On a toy sewing machine the cloth slides over a plate that covers a 19 × 22 mm opening in the steel bed, centred 2.7 mm right of the needle and 1 mm behind it. Measured from the needle (x right, y away from the child), the plate is held by 3 mm rivets at (18.5, −8), (18.5, 20), (74, −8) and (74, 20), and its right end may run under the body as far as x = 86.5, where there is 0.8 mm of height. The needle is 0.9 mm thick and brings thread with it; two rows of feed teeth, 0.8 mm thick and 9 mm long, stand 4 mm either side of it, swing from 2.6 mm in front of y = 1 to 1.3 mm behind it and peak 1.6 mm above the bed, under a presser load of about 5 N; 50,000 plates are needed a year.

The plate must be thin, because every tenth of a millimetre comes off the feed teeth's reach. At 0.7 mm it leaves them 0.9 mm above its surface and still slips under the body.

It is blanked from DC01 sheet, tumbled so that no edge snags cloth, and blackened.

- **Feed slots:** 16 × 2 mm. The teeth sweep 13 mm, which leaves at least 0.8 mm at each end and 0.6 mm at each side.
- **Needle slot:** 4.4 × 2.4 mm, with 0.75 mm either side of the needle for the thread. Strips 1.8 mm wide remain between the slots and carry the cloth close to the needle.
- **Rivet holes:** 3.1 mm.

An apron reaches 22 mm in front of the needle. All outside corners are rounded, from 1 to 4 mm.

The model, in CadQuery:

```python
"""Needle plate. x and y run from the middle of the bed, which puts the needle at (-74, -6); z = 0 is the bed's top."""

import cadquery as cq

PLATE_T, PLATE_X, PLATE_HALF, PLATE_APRON = 0.7, (-82, -45, 12), 20, 28
RIVET_HOLE = 3.1
PLATE_RIVETS = [(x, y) for x in (-55.5, 0) for y in (-14, 14)]
NEEDLE_X = -74
NEEDLE_Y = -6
ROW_X = 4


def rounded(corners, thickness):
    """A polygon from (x, y, corner radius)."""
    body = cq.Workplane("XY").polyline([corner[:2] for corner in corners]).close().extrude(thickness)
    for x, y, radius in corners:
        if radius:
            body = body.edges(cq.selectors.NearestToPointSelector((x, y, thickness / 2))).fillet(radius)
    return body


PLATE = [(PLATE_X[0], -PLATE_APRON, 1), (PLATE_X[1], -PLATE_APRON, 4), (PLATE_X[1], -PLATE_HALF, 3), (PLATE_X[2], -PLATE_HALF, 4),
         (PLATE_X[2], PLATE_HALF, 4), (PLATE_X[0], PLATE_HALF, 1)]
PLATE_SLOTS = [((NEEDLE_X + dx, NEEDLE_Y + dy), length, width) for dx, dy, length, width in
               ((-ROW_X, 1, 16, 2), (0, 0.2, 4.4, 2.4), (ROW_X, 1, 16, 2))]

result = rounded(PLATE, PLATE_T)
result = result.cut(cq.Workplane("XY").pushPoints(PLATE_RIVETS).circle(RIVET_HOLE / 2).extrude(PLATE_T))
for at, length, width in PLATE_SLOTS:
    result = result.cut(cq.Workplane("XY").pushPoints([at]).slot2D(length, width, 90).extrude(PLATE_T))
```
